Six winding leads leave our motor through a window in its frame and enter the terminal box above. The seal between frame and box must keep hose water out (IP55) and the leads off the window's edge.

Sizes are in mm from the joint's centre, x toward the fan:

- The frame's stand is 64 square with a rim 3 wide, hollow inside. It has M4 threads on a 52 square.
- The box's flat underside covers the whole stand.
- A screw pocket, wet from outside, opens in the stand's top at x -29.5 to -13.5, y ±4.4. A wall at least 2 wide, level with the rim, parts it from the hollow.
- The window is 13 square, over 10 below the joint, centred at x -21, y 14.5. The box has a 15 round outlet above it.
- The leads come in two glass-fibre sleeves, 4.5 across. Terminals are crimped on later.
- An earth boss, 8.5 across, passes through at x -21, y -14.5.

Quantity: 6,000 a year.

One flat piece can do both jobs: seal the rim and hold the leads. It is cut from 1.5 mm NBR sheet with a steel-rule die, since every feature is a plain outline or hole. NBR is soft enough to seal under four M4 screws; the joint closes to about 1.2 mm, a fifth less than the free sheet.

The gasket covers the full 64 mm square, so it also shuts the wet screw pocket. The sheet across the hollow then carries two 4 mm holes for the lead sleeves. Each sleeve is 4.5 mm across, so the rubber grips it. The holes are 6 mm apart, at x -24 and -18, y 12, which holds the sleeves about 1 mm or more from the window's edge. Holes this small work because the terminals are crimped on later.

A 12 mm hole clears the earth boss by about 1.7 mm all round, and four 4.5 mm holes pass the screws.

CAD program (build123d, mm):

```python
"""Box gasket. Covers the whole stand; its two small holes are the grommets that grip the leads' sleeves."""

from math import cos, radians, sin, sqrt
from build123d import *

CLEAR = {3: 3.4, 4: 4.5, 5: 5.5, 6: 6.6, 8: 9}
STAND_W = 64
STAND_Z = -20.5
STAND_CORNER = 5
BOX_SCREWS = 52
LEAD_HOLE_X = 14.5
LEAD_HOLE_Z = -41.5
GASKET_T = 1.5
GROMMET_D, GROMMET_PITCH, GROMMET_Y = 4, 6, 12  # they hold the leads off the edge of the frame's window
EARTH_OUTLET_D = 12


def polar(d, angles):
    return [(d / 2 * cos(radians(a)), d / 2 * sin(radians(a))) for a in angles]


def circle_of(d, count, start=0):
    return polar(d, [start + 360 * k / count for k in range(count)])


def square_of(side):
    return circle_of(side * sqrt(2), 4, 45)


EARTH_OUTLET, LEAD_OUTLET = ((LEAD_HOLE_Z - STAND_Z, y) for y in (-LEAD_HOLE_X, LEAD_HOLE_X))
GROMMETS = [(LEAD_OUTLET[0] + side * GROMMET_PITCH / 2, GROMMET_Y) for side in (-1, 1)]
GASKET_HOLES = [(EARTH_OUTLET_D, EARTH_OUTLET), *((GROMMET_D, place) for place in GROMMETS)]

with BuildPart() as gasket:
    with BuildSketch():
        RectangleRounded(STAND_W, STAND_W, STAND_CORNER)
        for d, place in GASKET_HOLES + [(CLEAR[4], square_of(BOX_SCREWS))]:
            with Locations(place):
                Circle(d / 2, mode=Mode.SUBTRACT)
    extrude(amount=GASKET_T)

result = gasket.part
```
